This is the third reduction in a toy robot's foot drive. Datum: its shaft, and the frame boss it runs against; distances are along the shaft from that boss.
- Fixed steel shaft, 2 mm across; the opposite boss stands at 6.9 mm.
- Driven by a 10-tooth pinion, module 0.5, 20 degrees, profile shift +0.35, at 10.05 mm centres. Its teeth reach from -0.85 to 3.25. Reduction 3:1.
- Drives a 36-tooth wheel, shift -0.35, at 12.05 mm centres, from 3.65 to 6.15. Reduction 3:1 again. When the clutch slips, that wheel moves 0.85 mm toward the datum boss.
- The case leaves 16.9 mm across round the larger teeth.
- 360 rpm both ways; up to 0.027 N m when the clutch slips.
- Greased once for life, quiet enough for indoors.
- 120,000 a year.

Acetal suits a gear that turns on plain steel with one greasing, and at 120,000 a year it is moulded with wheel and pinion in one piece. No joint between them can then slip.

- The wheel has 30 teeth and is 2.5 mm wide. It ends 2.65 mm from the boss, so the next wheel, moved back to 2.8 mm, clears it by 0.15, which is just this gear's end play.
- The pinion has 12 teeth. A plain 12-tooth gear would be undercut at the root; that takes a shift of (17 - 12)/17 = 0.29 to avoid, and +0.35 gives it.
- The peak tooth force is 0.027/0.003 = 9 N. Over 2.5 mm, with a form factor near 0.3, that is about 24 MPa.
- The gear is 6.6 mm long, with 0.15 mm of play at each end. Its bore is 2.16 mm.
- The wheel's teeth are 0.05 mm longer than standard, because moulded bearings let the centres drift.

The wheel is 15.75 mm across and clears the case by over 0.5 mm.

The model, in CadQuery:

```python
"""Third gear. z runs along the shaft from the wheel's end face, which stands 0.15 mm from the datum boss."""

import math
import cadquery as cq

MODULE = 0.5
SHIFT = 0.35
TOOTH_THINNING = 0.03
LONG_TIP = 0.1
STAGES = [(10, 30), (10, 30), (10, 30), (12, 36)]  # from the motor to the wheel
SHAFT = 2
GEAR_FACE = 2.5
GEAR_LENGTH = 6.6


def tan(degrees):
    return math.tan(math.radians(degrees))


def teeth(count, shift):
    """An involute gear's outline, a tooth on +x."""
    pitch = MODULE * count / 2
    base = pitch * math.cos(math.radians(20))
    root = pitch - MODULE * (1.25 - shift)
    tip = pitch + MODULE * (1 + shift + LONG_TIP * (shift < 0))

    def involute(r):
        a = math.acos(min(base / r, 1))
        return math.tan(a) - a

    def half(r):
        thickness = MODULE * (math.pi / 2 + 2 * shift * tan(20)) - TOOTH_THINNING
        return thickness / (2 * pitch) + involute(pitch) - involute(r)

    def at(r, k, way):
        a = 2 * math.pi * k / count + way * half(r)
        return r * math.cos(a), r * math.sin(a)

    low = max(base, root + 0.1)
    middle = (low + tip) / 2
    outline = cq.Workplane("XY").moveTo(*at(root, -1, 1))
    for k in range(count):
        outline = (
            outline.lineTo(*at(root, k, -1))
            .lineTo(*at(low, k, -1))
            .threePointArc(at(middle, k, -1), at(tip, k, -1))
            .lineTo(*at(tip, k, 1))
            .threePointArc(at(middle, k, 1), at(low, k, 1))
            .lineTo(*at(root, k, 1))
        )
    return outline.close()


wheel = STAGES[2][1]
pinion = STAGES[3][0]

gear = (
    teeth(wheel, -SHIFT)
    .extrude(GEAR_FACE)
    .union(teeth(pinion, SHIFT).extrude(GEAR_LENGTH))
    .faces("<Z")
    .workplane(origin=(0, 0, 0))
    .hole(2 * (SHAFT / 2 + 0.08))
)

result = gear
```
